A robot's screen tilts on this pin. Distances run from its middle, plus to the left.

- Two 608 bearings, bore 8, start at ±24.
- From −5 to +5 sits a gear, bore 10.03, with friction faces 22 to 30 mm across. It slips at 5 N m: its right face rubs on the pin, and its left on a 3 mm plate with a slot 8.5 wide, which must turn with the pin. Three disc springs (bore 10.2, 4.05 high together) and two M10 × 0.75 nuts, 5 mm each, press with 950 N.
- From 57 to 65 on each side, an arm's 6 mm fork drops on, held by an M3 screw at 61, square to the fork's sides.
- At −17.5 a 6 m6 × 30 stop dowel is pressed in, parallel to those screws.
- An encoder hub, bore 8, slides over the right end.

Forced by hand, the two arms together bring 16 N m to the dowel. Everything runs dry. 800 a year.

One piece carries everything, so that gear, stop and arms share one axis. It is turned from C45 bar, with its journals ground for the bearings.

A flange 30 mm across and 3 mm thick is the gear's right-hand friction face. To its right the pin stays 20 mm thick, which gives the stop dowel a long press fit. To the left the pin is 10 mm, for gear, springs and nuts. Flats 8.2 mm apart key the pressure plate, so a slipping clutch cannot turn the nuts.

The ends are 8 mm, with flats 5.95 mm apart over the last 8.5 mm. These are the weakest place: with half the 16 N m from each arm, the shear where the flats begin is about 140 MPa, which C45 bears. All flats are parallel, and the cross holes run square to them. The pin is 130 mm long, ending flush with the arms.

The end flats start at ±56.5, half a millimetre inside the arms, to give the forks sideways play: the round part between them is 113 mm long, and the gap between the arms 114 mm. Flats that start at ±57, level with the arms, would leave no play at all, and a head whose arms stand any closer would not drop on.

The model, in CadQuery:

```python
"""Hinge pin. 8 k5 in the bearings. Two nuts on M10 x 0.75 set the clutch against its flange; flats key the pressure plate and the head's arms."""

import cadquery as cq

HEAD_ARM_X = 57
HEAD_ARM_T = 8
FORK_PLAY = 0.5  # the end flats start so far inside the arms
RUNNING = 0.05
WHEEL_W = 10
CHEEK_X = 24
PIN_D = 8
PIN_SEAT = 10
PIN_FLATS = 6
COLLAR_D = 20
COLLAR_END = 1 - CHEEK_X
CLUTCH_D = 30
PRESSER_T = 3
KEY_FLATS = 8.2
TIGHT = 0.02
STOP_D = 6
STOP_X = -17.5

STOP_BORE = STOP_D - TIGHT  # a press fit for m6 dowels
COLLAR_Z, PIN_END = -WHEEL_W / 2, HEAD_ARM_X + HEAD_ARM_T
PIN_CROSS = HEAD_ARM_X + HEAD_ARM_T / 2
RUN_OUT = 3
FLANGE_Z = COLLAR_Z - PRESSER_T

r, seat, collar, end = PIN_D / 2, PIN_SEAT / 2, COLLAR_D / 2, PIN_END
pin = (
    cq.Workplane("XZ")
    .polyline([
        (0, -end), (r - 0.4, -end), (r, 0.4 - end), (r, -CHEEK_X),
        (seat, -CHEEK_X), (seat, COLLAR_END), (collar, COLLAR_END), (collar, FLANGE_Z),
        (CLUTCH_D / 2, FLANGE_Z), (CLUTCH_D / 2, COLLAR_Z), (seat, COLLAR_Z), (seat, CHEEK_X),
        (r, CHEEK_X), (r, end - 0.4), (r - 0.4, end), (0, end),
    ])
    .close()
    .revolve(360, (0, 0, 0), (0, 1, 0))
)

end_flats = (
    cq.Workplane("XZ")
    .rarray(PIN_FLATS - RUNNING + 4, 2 * PIN_END, 2, 2)
    .box(4, 2 * (HEAD_ARM_T + FORK_PLAY), 2 * PIN_D)
)
key_flats = (
    cq.Workplane("XZ")
    .pushPoints([(KEY_FLATS / 2 + 4, CHEEK_X), (-KEY_FLATS / 2 - 4, CHEEK_X)])
    .box(8, 2 * (CHEEK_X + COLLAR_Z + RUN_OUT), 2 * PIN_D)
    .edges("|Y")
    .fillet(RUN_OUT)
)
cross_holes = (
    cq.Workplane("YZ")
    .pushPoints([(0, PIN_CROSS), (0, -PIN_CROSS)])
    .circle(3.2 / 2)
    .extrude(10, both=True)
)
stop_hole = cq.Workplane("YZ").center(0, STOP_X).circle(STOP_BORE / 2).extrude(COLLAR_D, both=True)

result = pin.cut(end_flats).cut(key_flats).cut(cross_holes).cut(stop_hole)
```
